The shaft of a small brushed servo motor carries everything that turns at 2,500 rpm and passes on up to 1.75 N m. Measured from the coupling's front face it takes, in line: a coupling hub (bore 10) from 0 to 22 and a brake hub (bore 10) to 45.5, each on a 3 x 3 x 14 key, centred at 11.5 and 34.5 on one side; a 6901 bearing to 51.5; a laminated core (bore 12) from 63 to 87; a commutator (bore 10) from 94 to 108.5; a 608 bearing from 110.5 to 117.5; and an encoder hub (bore 6) from 122.2 to 133.5, with a set screw at 130.5 on the keys' side. An M4 screw and washer at the front clamp both hubs against the front bearing; we build 1,200 motors a year.

Parts go on from both ends, so the diameters fall away from a 15 mm collar in the middle. Toward the front come 12 mm for the bearing and 10 for the hubs; toward the rear 12 for the core, 10 for the commutator, 8 for the bearing and 6 for the encoder. The collar stops both the front bearing and the core, and the step down to 6 mm sets the encoder's position.

C45 bar is turned in two chuckings and its seats are ground. Core and commutator seats are 0.04 mm over their bores for a press fit. The front end lies 0.5 mm inside the coupling hub, so the washer clamps the hubs and not the shaft.

Both keyways are 1.8 mm deep. Counting only the 6.4 mm circle that they leave whole about the axis, less the front thread's 4 mm hole, 1.75 N m gives about 16 x 1,750 x 6.4 / (π x (6.4⁴ - 4⁴)) = 40 MPa; C45 yields in shear at about 175. A 7 mm long flat at the tail takes the set screw, so its burr can't jam the encoder hub.

The part in CadQuery (millimetres):

```python
"""Motor shaft. Its front end is at z = 0, 0.5 behind the coupling's front face; z points rearward and y to the keys' side.

Names ending in _X are stations from the actuator's mounting face, which put the coupling's front face at 93.5.
"""

import cadquery as cq

FIT = 0.02
PRESS, KEY_PRESS, RING_PRESS = 0.04, 0.02, 0.01  # interference: at a press fit, a key P9 and a bearing's journal m5 (k5 takes half)
PITCH = {2.5: 0.45, 3: 0.5, 4: 0.7, 5: 0.8, 6: 1}
BRAKE_X = 114
YOKE_X = 156.5
BACK_X = 212
B6901 = (12, 24, 6, 15.8)
B608 = (8, 22, 7, 12.5)
WAVE_W = 9
WAVE_X = BRAKE_X - 1 - WAVE_W
CAM_RIM_T = 2.5
CAM_X = WAVE_X - CAM_RIM_T
OLDHAM_T = 4
SLIDER_X = CAM_X - OLDHAM_T
HUB_X = SLIDER_X - OLDHAM_T
WALL_X = 140
NOSE_X, NOSE_D, MOTOR_KEY, MOTOR_KEYWAY = HUB_X + 0.5, 10, (3, 14), 1.8
MOTOR_KEY_X = (105, 128)
MOTOR_BEARING_X = WALL_X - 1
MOTOR_SHOULDER_X = MOTOR_BEARING_X + B6901[2]
MOTOR_COLLAR_D = 15
CORE_X = YOKE_X
CORE_BORE = 12
COMMUTATOR_X = 187.5
COMMUTATOR_BORE = 10
WAVE_WASHER = 21.8, 15.8, 1
TAIL_BEARING_X = BACK_X - WAVE_WASHER[2] - B608[2]
TAIL_D, TAIL_X, TAIL_FLAT, TAIL_FLAT_L = 6, 227, 2.5, 7
LEDGE_Z = 6.5
FOIL_T = 0.3
MASK_X = BACK_X + LEDGE_Z
CODE_GAP = 0.5  # with the hub against its shoulder on the shaft
CODE_X = MASK_X - CODE_GAP - FOIL_T
CODE_FLANGE_T = 2
CODE_HUB_X = CODE_X - CODE_FLANGE_T


def from_station(x, points):
    """A half section that is given in stations, for a piece that begins at x."""
    return [(d, z - x, *edge) for d, z, *edge in points]


MOTOR_SHAFT_OUT = from_station(NOSE_X, [
    (NOSE_D - FIT, NOSE_X, 0.5), (NOSE_D - FIT, MOTOR_BEARING_X + 0.3), (B6901[0] + RING_PRESS, MOTOR_BEARING_X + 0.3, 0.4), (B6901[0] + RING_PRESS, MOTOR_SHOULDER_X),
    (MOTOR_COLLAR_D, MOTOR_SHOULDER_X, 0.3), (MOTOR_COLLAR_D, CORE_X, 0.3), (CORE_BORE + PRESS, CORE_X), (CORE_BORE + PRESS, COMMUTATOR_X, 0.4), (COMMUTATOR_BORE + PRESS, COMMUTATOR_X), (COMMUTATOR_BORE + PRESS, TAIL_BEARING_X, 0.3),
    (B608[0] + RING_PRESS / 2, TAIL_BEARING_X), (B608[0] + RING_PRESS / 2, CODE_HUB_X, 0.2), (TAIL_D - FIT, CODE_HUB_X), (TAIL_D - FIT, TAIL_X, 0.4)])
NOSE_TAP = (14, 11.5)


def half_section(outside):
    """The outline of a solid turned piece, with its chamfers."""
    points = [*outside, (0, outside[-1][1]), (0, outside[0][1])]
    corners = [cq.Vector(d / 2, z) for d, z, *_ in points]
    outline = []
    for i, (_, _, *edge) in enumerate(points):
        corner = corners[i]
        if edge:
            for neighbour in (corners[i - 1], corners[i + 1]):
                outline.append(corner + (neighbour - corner).normalized() * edge[0])
        else:
            outline.append(corner)
    return [(p.x, p.y) for p in outline]


def turned(outline):
    return cq.Workplane("XZ").polyline(outline).close().revolve(360, (0, 0, 0), (0, 1, 0))


def tapped(size, depths):
    """The room of a blind tapped hole that goes up from z = 0."""
    drilled, thread = depths
    core = size - PITCH[size]
    return turned([
        (0, 0), (size / 2, 0), (size / 2, thread), (core / 2, thread),
        (core / 2, drilled), (0, drilled + 0.18 * core)])


keyways = (
    cq.Workplane("XZ", origin=(0, NOSE_D / 2, 0))
    .pushPoints([(0, x - NOSE_X) for x in MOTOR_KEY_X])
    .slot2D(MOTOR_KEY[1], MOTOR_KEY[0] - KEY_PRESS, 90)
    .extrude(MOTOR_KEYWAY)
)
tail_flat = (
    cq.Workplane("XY", origin=(0, TAIL_FLAT, TAIL_X - NOSE_X - TAIL_FLAT_L))
    .box(TAIL_D, TAIL_D, TAIL_FLAT_L, centered=(True, False, False))
)

result = (
    turned(half_section(MOTOR_SHAFT_OUT))
    .cut(keyways)
    .cut(tail_flat)
    .cut(tapped(4, NOSE_TAP))
)
```
